When a tester's force selector is turned, this fork swings up under a 2 kg weight, 90 mm across, and catches its two 6 mm pins, which lie 49.5 mm behind the fork's pivots and may be set 3 mm either way without tilting or shifting the weight. It pivots on two 8 mm shoulders between screw heads 104 mm apart; on the left a cam, 40 to 47 mm from the middle, pushes down by 7 mm on a 6 mm pin pressed into the fork 17 mm ahead of the pivots. The bracket between the pivots is 64 mm wide and reaches 10 mm below them, the weight's pins end 56 mm from the middle, and 1,000 forks are needed a year for a dusty interior with light oil mist.

Two arms must move as one round a weight, so the fork is a single 3 mm steel blank, laser-cut, bent twice and zinc-plated. Pivot and pin holes are reamed after bending, before the plating.

The arms are 97 mm apart inside, 3.5 mm clear of the weight on each side, and 103 mm outside, which leaves 1 mm of play between the screw heads. The web passes under the bracket, 16 mm below the pivots, and ends 1 mm behind them. That clears the weight by 0.5 mm at its nearest setting.

Each notch has a level floor about 8 mm long, so a pin can rest anywhere within its 3 mm of setting.

The cam drives one arm only. The web, 12 mm wide, passes 9.8 N × 49.5 mm to the other and twists by about 0.3 mm at the notch. The long rear arms outweigh the front, which keeps the cam pin on its cam without a spring.

The model, in OpenSCAD:

```openscad
// Lower fork.

$fn = 96;
eps = 0.01;

SHOULDER_D = 8;
TIGHT = 0.03;  // interference of pins from 4 to 8, twice the tolerance of their reamed holes
EDGE_R = 3;
SHORT_ARM = 13.5;
RATIO = 20;
LONG_ARM = SHORT_ARM * RATIO;
HANGER_Y = LONG_ARM - SHORT_ARM;
TAIL_TRIM = 2.5;  // the point that the weight hangs from is adjusted so far each way
STACK_SET = TAIL_TRIM + 0.5;  // the weight and its pins may be set so far each way, to follow that point
WEIGHT_PIN = [6, 24];
KNOB_Y = 190;
FORK_W = 103;
FORK_T = 3;
FORK_H = 16;
FORK_WEB_Z = 16;
FORK_PIN = [6, 10];
LOWER_PIVOT = 17;
LOWER_WEB_Y = [-11, 1];

outer = FORK_W / 2;
inner = outer - FORK_T;
web = -(FORK_WEB_Z + FORK_T);

function unit(v) = v / norm(v);

// The points of the arc that rounds corner b, between its neighbours a and c.
function rounded(a, b, c, r) =
    let (
        u = unit(a - b),
        w = unit(c - b),
        half_angle = acos(u * w) / 2,
        centre = b + unit(u + w) * r / sin(half_angle),
        from = b + u * r / tan(half_angle) - centre,
        start = atan2(from[1], from[0]),
        sweep = sign(cross(w, u)) * (180 - 2 * half_angle),
        steps = ceil($fn * abs(sweep) / 360)
    )
    [for (i = [0 : steps]) centre + r * [cos(start + sweep * i / steps), sin(start + sweep * i / steps)]];

// A closed outline through [u, v, corner radius].
module outline(corners) {
    n = len(corners);
    points = [for (c = corners) [c[0], c[1]]];
    polygon([
        for (i = [0 : n - 1])
            let (r = corners[i][2])
            each (r > 0
                ? rounded(points[(i + n - 1) % n], points[i], points[(i + 1) % n], r)
                : [points[i]])
    ]);
}

// The side view of an arm; the notch has a flat floor, so the weight neither tilts nor shifts, wherever its pins are set.
module fork_arm(pivot) {
    h = FORK_H / 2;
    r = WEIGHT_PIN[0] / 2;
    nose = min(-pivot, 0) - h;
    notch = 2 * STACK_SET + r;
    middle = HANGER_Y - KNOB_Y - pivot;
    front = middle - notch / 2;
    rear = middle + notch / 2;
    tip = rear + 2 * r;
    outline([
        [nose, -h, h - 1],
        [tip, -h, EDGE_R],
        [tip, 0, 1],
        [rear + r, 0, 0],
        [rear, -r, 1.5],
        [front, -r, 1.5],
        [front - r - h, h, EDGE_R],
        [nose, h, h - 1]
    ]);
}

// The front view: two arms joined by the web.
module fork_section() {
    outline([
        [inner, -FORK_WEB_Z, FORK_T],
        [inner, FORK_H, 0],
        [outer, FORK_H, 0],
        [outer, web, 2 * FORK_T],
        [-outer, web, 2 * FORK_T],
        [-outer, FORK_H, 0],
        [-inner, FORK_H, 0],
        [-inner, -FORK_WEB_Z, FORK_T]
    ]);
}

difference() {
    intersection() {
        union() {
            rotate([90, 0, 90])
                linear_extrude(height = FORK_W, center = true)
                    fork_arm(LOWER_PIVOT);
            translate([-outer, LOWER_WEB_Y[0], web])
                cube([FORK_W, LOWER_WEB_Y[1] - LOWER_WEB_Y[0], -web]);
        }
        rotate([90, 0, 0])
            linear_extrude(height = 2 * HANGER_Y, center = true)
                fork_section();
    }

    rotate([0, 90, 0])
        cylinder(d = SHOULDER_D, h = FORK_W + 2 * eps, center = true);

    translate([0, -LOWER_PIVOT, 0])
        rotate([0, -90, 0])
            cylinder(d = FORK_PIN[0] - TIGHT, h = outer + eps);
}
```
